- Job: stiffen the side bay of a manure robot, where a side plate carries a driven wheel. Two stand at each wheel, one ahead of the drive and one behind it.
- Datum: the bay floor's top and the outer face of the tank's wall.
- Side plate: inner face 205 mm from the tank's wall, top edge 292 mm above the floor.
- The floor's inner edge is turned up against the tank: 8 mm thick, 77 mm high, inside bend radius 12 mm. It is already welded along its top.
- Load: 6.3 kN on the wheel, 284 mm out from the tank's wall, plus 3.1 kN sideways at the tyre's foot, 128 mm below the bay floor. Two webs share it.
- Drive and battery gear leave about 35 mm of length at the rear place.
- Surroundings: slurry splash and hosing. Water must be able to run along the floor.
- 200 a year.

The web has to carry the wheel's moment from the side plate into the tank's wall, so it is a flat plate standing across the bay. It is laser-cut from 8 mm S235, welded in and galvanised with the frame.

It spans the full 205 mm and reaches 282 mm up, 10 mm below the side plate's edge, which leaves room for a weld.

At the tank the lower corner is cut away, 25 mm wide and 87 mm high. That clears the turned-up edge, its bend and its top weld. The outer lower corner is cut off by 15 mm, so the long weld runs through and water passes.

The weakest section is the 195 mm left at the tank's wall. One web takes 3.15 kN × 0.284 m + 1.55 kN × 0.312 m = 1.4 kN m. With a section modulus of 50.7 cm³ that is about 27 MPa, even without help from the floor. There is also a 100 mm hole in the middle.

The model, in build123d:

```python
"""Bay web.

x runs outward from the robot's middle and y up from the ground: the tank's wall lies at x = 475, the bay floor's top at y = 128.
"""

from build123d import *

FRAME_X = 680
FRAME_Z = 120
SIDE_Z1 = 420
WALL_T = 8
DECK_T = 8
TANK_X = 470
TANK_T = 5
UPTURN_Z = 205


def outline(corners, mode=Mode.ADD):
    """A polygon in the open sketch; a third number rounds that corner."""
    flat = [p[:2] for p in corners]
    turn = sum(a[0] * b[1] - a[1] * b[0] for a, b in zip(flat, flat[1:] + flat[:1]))
    face = Face(Wire.make_polygon(flat if turn > 0 else flat[::-1]))
    for p in corners:
        if len(p) > 2:
            face = face.fillet_2d(p[2], [face.vertices().sort_by_distance((*p[:2], 0))[0]])
    add(face, mode=mode)


def holes(d, spots):
    """Round holes in the open sketch."""
    with Locations(*spots):
        Circle(d / 2, mode=Mode.SUBTRACT)


x, z = TANK_X + TANK_T, FRAME_Z + DECK_T
with BuildPart() as web:
    with BuildSketch():
        outline([(x + 25, z), (FRAME_X - 15, z), (FRAME_X, z + 15), (FRAME_X, SIDE_Z1 - 10), (x, SIDE_Z1 - 10),
                 (x, UPTURN_Z + 10), (x + 25, UPTURN_Z + 10, 8)])
        holes(100, [(590, 280)])
    extrude(amount=WALL_T)

result = web.part
```
